A robot's turning stop has a pin that trails along a curved slot in a steel rail. Heights count from the rail's underside.

The rail is 25 mm thick and its slot 32.8 mm wide. The pin must slide freely, with about 1.25 mm of play above and below, since plate and paint vary. It must not lift out.

Over its upper part goes a sleeve with a 76 mm collar, which starts at 26.25 mm. The sleeve's bore is 32.1 mm up to 61 mm, then 21 mm up to its top at 70 mm. It has to be fixed down on the pin.

In an overrun the turret strikes the sleeve with 45 kN at a height of 54.5 mm, while a 25 mm striker holds the pin in the slot at 12.5 mm. Outdoors-grade dirt and grit; 1,200 a year.

The blow comes 42 mm above the support, so it tilts the pin with 45 kN x 42 mm = 1.9 kN m. A 76 mm flange under the rail works against the sleeve's collar above it, and each takes about half.

That leaves some 0.95 kN m in the 32 mm shank at the striker, or 0.95 kN m / 3,217 mm³ = 295 MPa. I therefore choose 42CrMo4, turned in one piece.

The flange is 10 mm thick and ends 1.25 mm below the rail. The shank has 0.8 mm of play in the slot and runs up to 61 mm, where its shoulder stops the sleeve. This keeps the play when the joint is tightened. Above it an M20 thread reaches 93 mm, enough for a self-locking nut on top of the sleeve.

The part in FreeCAD (millimetres):

```python
"""Stop pin. z counts from the robot's mounting face; the rail's underside, from which the brief counts, lies at z = 215."""

import FreeCAD as App
import Part
from FreeCAD import Vector

LEAD = 0.8                              # lead-in chamfers

STOP_D = 32
STOP_FLOAT = 1.25                                       # play above and below the rail, for the thickest plate and its paint
RAIL_Z = (215, 240)
STOP_PIN = [(76, RAIL_Z[0] - STOP_FLOAT - 10, RAIL_Z[0] - STOP_FLOAT), (STOP_D, RAIL_Z[0] - STOP_FLOAT, 276), (20, 276, 308)]


def half_section(steps):
    (flange_d, bottom, seat), (pin_d, _, shoulder), (end_d, _, top) = steps
    line = [
        (0, bottom),
        (flange_d / 2 - LEAD, bottom),
        (flange_d / 2, bottom + LEAD),
        (flange_d / 2, seat - LEAD),
        (flange_d / 2 - LEAD, seat),
        (pin_d / 2, seat),
        (pin_d / 2, shoulder - LEAD),
        (pin_d / 2 - LEAD, shoulder),
        (end_d / 2, shoulder),
        (end_d / 2, top - LEAD),
        (end_d / 2 - LEAD, top),
        (0, top),
        (0, bottom),
    ]
    return Part.Face(Part.makePolygon([Vector(r, 0, z) for r, z in line]))


result = half_section(STOP_PIN).revolve(Vector(0, 0, 0), Vector(0, 0, 1), 360)
Part.show(result)
```
